Electronics bay at the tail of a toy locomotive. Sizes in mm: x from the centre, y back from the nose, z above the table.
1. It spans y 87 to 142, 64 wide, z 40.6 to 76.4. The front shell's outer skin, 1.1 thick, laps 3 over its front edge. The motor's collar needs the floor open there, 13 wide to y 90, and the cell cover, 46.4 wide, reaches in to y 96.
2. Chassis screws, 2.5 x 8, come up through 2 mm at (±26.4, 91.1) and (±26.4, 135.8).
3. Controller, 17.8 x 43.2: USB-C at one end, reached from the tail; at the other, 3 x 2 pins at 2.54 pitch on the same face.
4. A board plugs onto the controller's other face, 12.6 from the first; its screws lie 15 beside the controller's middle, 3.5 ahead and 17.6 behind.
5. Motor driver, 29 x 23, holes 24.4 x 18.4 apart.
6. Roof: pillars end at y 90.4, with 2.5 mm screws at x ±26, z 80.4; two lugs 5.6 wide meet the tail wall at x ±10, z 72, with 2 mm screws.
7. A child lifts the roof with 90 N, mostly at its front.
8. 100 a year.

The roof's pull sets the strongest feature. About 72 N of the 90 reaches the two front screws, so an ear rises beside each flank to z 84, 5.6 mm thick. Beside the screw hole 2.6 × 5.6 = 14.6 mm² remains, and 36 N gives 2.5 MPa across the printed layers. The roof's pillar is 3 mm thick, so the pull comes in 1.5 + 2.8 = 4.3 mm ahead of the ear's middle and bends it too: 36 × 4.3 = 155 N·mm on 2.6 × 5.6² / 6 = 13.6 mm³ adds 11.4 MPa. Together that is 13.9 MPa, a little over half of the 25 MPa or so that PLA bears across well-fused layers. The ears hold, but only if the layers fuse well. I print the shell upright in PLA, with enough wall lines to make the ears solid; they grow from sloped corbels.

The controller lies face down. Its six end pins drop into recesses in a block, its USB socket rests behind a 13 × 7 mm window, and one screw beside the socket holds it. Two posts joined by a rib carry the plug-on board above. The driver stands on four posts.

Pockets 1 mm deep in the tail wall locate the roof's lugs, whose screws enter from outside. The front edge is halved to lap the other shell.

CAD program (build123d, mm):

```python
"""Rear shell."""

import functools
import math
from build123d import *

SIDES = (-1, 1)
UP, DOWN, AFT, FORE = (0, 0, 1), (0, 0, -1), (0, 1, 0), (0, -1, 0)
CUT = Mode.SUBTRACT
PLAY = 0.2  # between printed faces that are pushed together
LEAD_IN = 0.4
HALF, LENGTH = 32, 142
DECK_Z = 40.6
BROW_Z = 67
RIM_Z = 76.4
CREASE_X, SWEEP, TAIL_R = 25.8, 12, 3  # the flat nose ends in a crease and sweeps into the flank
WALL, PLATE, THIN = 2.4, 2, 1.6  # walls; deck and floors; ribs and pockets
INNER_X, INNER_Y = HALF - WALL, LENGTH - WALL
FLOOR_Z = DECK_Z + PLATE
SEAM_Y, LAP = 87, 3  # where the two shells meet; their half lap
SMALL = (2, 6, 3.8, 1.66)
LARGE = (2.5, 8, 4.8, 2.07)
SMALL_PILOT, SMALL_CLEAR, SMALL_BOSS = 1.6, 2.4, 5
LARGE_PILOT = 2
LARGE_BOSS = 6.4
COLLAR_BAY = 13
REAR_SCREWS = [(s * 26.4, y) for s in SIDES for y in (91.1, 135.8)]
SHELL_BOSS_Z = DECK_Z + 7.6
NOSE_WALL, BROW_BACK, BROW_RISE, BROW_INSET = 5.4, 2.3, 0.6, 0.3
DOOR = (16, 26.5, RIM_Z, 91)
EAR_X, EAR_Y, EAR_Z, EAR_SCREW = (23.6, 28.2), (90.4, 96), 84, (26, 80.4)  # the shell's ears that the roof's pillars are screwed to
CORBEL_Z, PILASTER_X = 73.4, 28
LUG_X = 10
LUG_W = 5.6
LUG_Z = 72
LUG_IN = 1
PCB_T = 1.6
PITCH = 2.54
HEADER_H = 2.5
NANO = (17.8, 43.2)
NANO_X = -19.5
NANO_Y = 117.8
NANO_Z = 49.6
NANO_SCREW, USB, USB_OUT, USB_WINDOW = (-9.4, 138.5), (9, 3.2), 1.2, (13, 7)  # USB-C
ICSP = [(i * PITCH, j * PITCH - NANO[1] / 2 + 1.3) for i in (-1, 0, 1) for j in (0, 1)]
STRIP_H = 8.5
HUB_Z = NANO_Z + PCB_T + HEADER_H + STRIP_H
HUB_SCREWS = [(15, -3.5), (15, 17.6)]
DRIVER_X = 14.7
DRIVER_Y = 120
DRIVER_Z = FLOOR_Z + 3.6
DRIVER_HOLES = (12.2, 9.2)


def slab(x, y, z, mode=Mode.ADD):
    """A block between two places on each axis."""
    with Locations((sum(x) / 2, sum(y) / 2, sum(z) / 2)):
        Box(abs(x[1] - x[0]), abs(y[1] - y[0]), abs(z[1] - z[0]), mode=mode)


def about(middle, size):
    return middle - size / 2, middle + size / 2


def peg(d, at, way, length, mode=Mode.ADD):
    """A cylinder from a point along a direction."""
    with Locations(Plane(origin=at, z_dir=way)):
        Cylinder(d / 2, length, align=(Align.CENTER, Align.CENTER, Align.MIN), mode=mode)


def bore(d, at, way, depth, lead_in=LEAD_IN):
    """A hole with a chamfered mouth."""
    peg(d, at, way, depth, CUT)
    with Locations(Plane(origin=at, z_dir=way)):
        Cone(d / 2 + lead_in, d / 2, lead_in, align=(Align.CENTER, Align.CENTER, Align.MIN), mode=CUT)


def outline(plane, points, r=0, corners=None):
    """A polygon on a plane, with all or some corners rounded."""
    with BuildSketch() as sketch:
        with BuildLine():
            Polyline(*points, close=True)
        make_face()
        if r:
            fillet([v for v in sketch.vertices() if any(math.dist((v.X, v.Y), p) < 1e-6 for p in corners or points)], r)
    return plane * sketch.sketch


def oblong(plane, u, v, r=0):
    return outline(plane, [(u[0], v[0]), (u[1], v[0]), (u[1], v[1]), (u[0], v[1])], r)


def plan(z, half=HALF, crease=CREASE_X, nose=0, sweep=SWEEP, tail=LENGTH, r=TAIL_R):
    """The body's outline at one height."""
    with BuildSketch(Plane.XY.offset(z)) as sketch:
        with BuildLine():
            Line((-crease, nose), (crease, nose))
            for s in SIDES:
                TangentArc((s * half, nose + sweep), (s * crease, nose), tangent=(0, -1))
                Line((s * half, nose + sweep), (s * half, tail - r))
                TangentArc((s * half, tail - r), (s * (half - r), tail), tangent=(0, 1))
            Line((r - half, tail), (half - r, tail))
        make_face()
    return sketch.sketch


def room(z, nose):
    """The outline inside the walls."""
    return plan(z, INNER_X, CREASE_X - 1, nose, SWEEP - WALL, INNER_Y, TAIL_R - WALL)


def across(y):
    """The plane with x and z as its axes; its normal points to the nose."""
    return Plane.XZ.offset(-y)


def along(x):
    """The plane with y and z as its axes."""
    return Plane.YZ.offset(x)


@functools.cache
def tub():
    """The yellow band in one, before it is split into the two shells."""
    with BuildPart() as part:
        extrude(plan(DECK_Z), RIM_Z - DECK_Z, dir=UP)
        # Brow: above a ledge the face steps back, as far round as y 16
        with BuildPart(mode=Mode.PRIVATE) as brow:
            ledge = [(-1, BROW_Z), (0, BROW_Z), (BROW_BACK, BROW_Z + BROW_RISE), (DOOR[0], BROW_Z + BROW_RISE), (DOOR[0], RIM_Z), (-1, RIM_Z)]
            extrude(outline(along(0), ledge), HALF + 1, both=True)
            extrude(plan(BROW_Z, HALF - BROW_INSET, nose=BROW_BACK), RIM_Z - BROW_Z, dir=UP, mode=CUT)
        add(brow.part, mode=CUT)
        extrude(room(FLOOR_Z, NOSE_WALL), RIM_Z - FLOOR_Z, dir=UP, mode=CUT)
    return part.part


with BuildPart() as part:
    add(tub())
    slab((-HALF, HALF), (0, SEAM_Y + PLAY), (DECK_Z, RIM_Z), CUT)
    slab(about(0, COLLAR_BAY), (SEAM_Y, SEAM_Y + LAP), (DECK_Z, FLOOR_Z), CUT)
    for s in SIDES:
        slab((s * (HALF - WALL / 2 - PLAY / 2), s * HALF), (SEAM_Y, SEAM_Y + LAP + PLAY), (DECK_Z, RIM_Z), CUT)
        # Pilaster and corbel with an ear for the roof's pillar; pocket and screw hole for the roof's lug
        top = [(EAR_X[1], EAR_Z - 1), (EAR_X[1] - 1, EAR_Z), (EAR_X[0] + 1, EAR_Z), (EAR_X[0], EAR_Z - 1)]
        ear = [(INNER_X, FLOOR_Z), (INNER_X, RIM_Z), (EAR_X[1], RIM_Z), *top, (EAR_X[0], CORBEL_Z), (PILASTER_X, CORBEL_Z - PILASTER_X + EAR_X[0]), (PILASTER_X, FLOOR_Z)]
        extrude(outline(across(EAR_Y[0]), [(s * x, z) for x, z in ear]), EAR_Y[1] - EAR_Y[0], dir=AFT)
        bore(LARGE_PILOT, (s * EAR_SCREW[0], EAR_Y[0], EAR_SCREW[1]), AFT, EAR_Y[1] - EAR_Y[0], 0.3)
        slab(about(s * LUG_X, LUG_W + 3 * PLAY), (INNER_Y, INNER_Y + LUG_IN), (LUG_Z - LUG_W / 2 - 2 * PLAY, RIM_Z), CUT)
        peg(SMALL_CLEAR, (s * LUG_X, LENGTH, LUG_Z), FORE, WALL, CUT)
    for x, y in REAR_SCREWS:
        slab((x - math.copysign(LARGE_BOSS / 2, x), math.copysign(INNER_X + 0.5, x)), about(y, LARGE_BOSS + 1.4), (FLOOR_Z, SHELL_BOSS_Z))
        bore(LARGE_PILOT, (x, y, DECK_Z), UP, LARGE[1] - PLATE + 0.6)
    # Controller: a block with six recesses for its end pins, a rest under the socket, one screw beside it
    nose = NANO_Y - NANO[1] / 2
    slab(about(NANO_X, 4 * PITCH), (nose - 0.4, nose + 2 * PITCH + 1), (FLOOR_Z, NANO_Z - HEADER_H))
    for x, y in ICSP:
        peg(1.3, (NANO_X + x, NANO_Y + y, DECK_Z), UP, NANO_Z - DECK_Z, CUT)
    slab(about(NANO_X, USB[0]), (INNER_Y - 5, INNER_Y), (FLOOR_Z, NANO_Z - USB[1]))
    slab((NANO_X, NANO_SCREW[0] + SMALL_BOSS / 2), (NANO_SCREW[1] - SMALL_BOSS / 2, INNER_Y), (FLOOR_Z, NANO_Z))
    slab((NANO_SCREW[0] + SMALL_CLEAR / 2, NANO_SCREW[0] + SMALL_BOSS / 2), (NANO_SCREW[1] - SMALL_BOSS / 2, INNER_Y), (FLOOR_Z, NANO_Z + PCB_T))
    slab(about(NANO_X, USB[0] + 2 * PLAY), (INNER_Y - 7, INNER_Y + USB_OUT), (NANO_Z - USB[1], RIM_Z), CUT)
    peg(SMALL[2] + 2 * PLAY, (*NANO_SCREW, NANO_Z + PCB_T), UP, RIM_Z, CUT)
    peg(SMALL_PILOT, (*NANO_SCREW, NANO_Z), DOWN, SMALL[1], CUT)
    extrude(oblong(across(LENGTH), about(NANO_X, USB_WINDOW[0]), about(NANO_Z - USB[1] / 2, USB_WINDOW[1]), 2), WALL, dir=FORE, mode=CUT)
    # Posts of the harness board and the driver
    for x, y in HUB_SCREWS:
        peg(SMALL_BOSS, (NANO_X + x, NANO_Y + y, FLOOR_Z), UP, HUB_Z - FLOOR_Z)
        bore(SMALL_PILOT, (NANO_X + x, NANO_Y + y, HUB_Z), DOWN, SMALL[1])
    slab(about(NANO_X + HUB_SCREWS[0][0], THIN), [NANO_Y + y + s * 2 for (_, y), s in zip(HUB_SCREWS, (1, -1))], (FLOOR_Z, HUB_Z - 6))
    for i in SIDES:
        for j in SIDES:
            at = (DRIVER_X + i * DRIVER_HOLES[0], DRIVER_Y + j * DRIVER_HOLES[1])
            peg(SMALL_BOSS, (*at, FLOOR_Z), UP, DRIVER_Z - FLOOR_Z)
            bore(SMALL_PILOT, (*at, DRIVER_Z), DOWN, DRIVER_Z - DECK_Z)

result = part.part
```
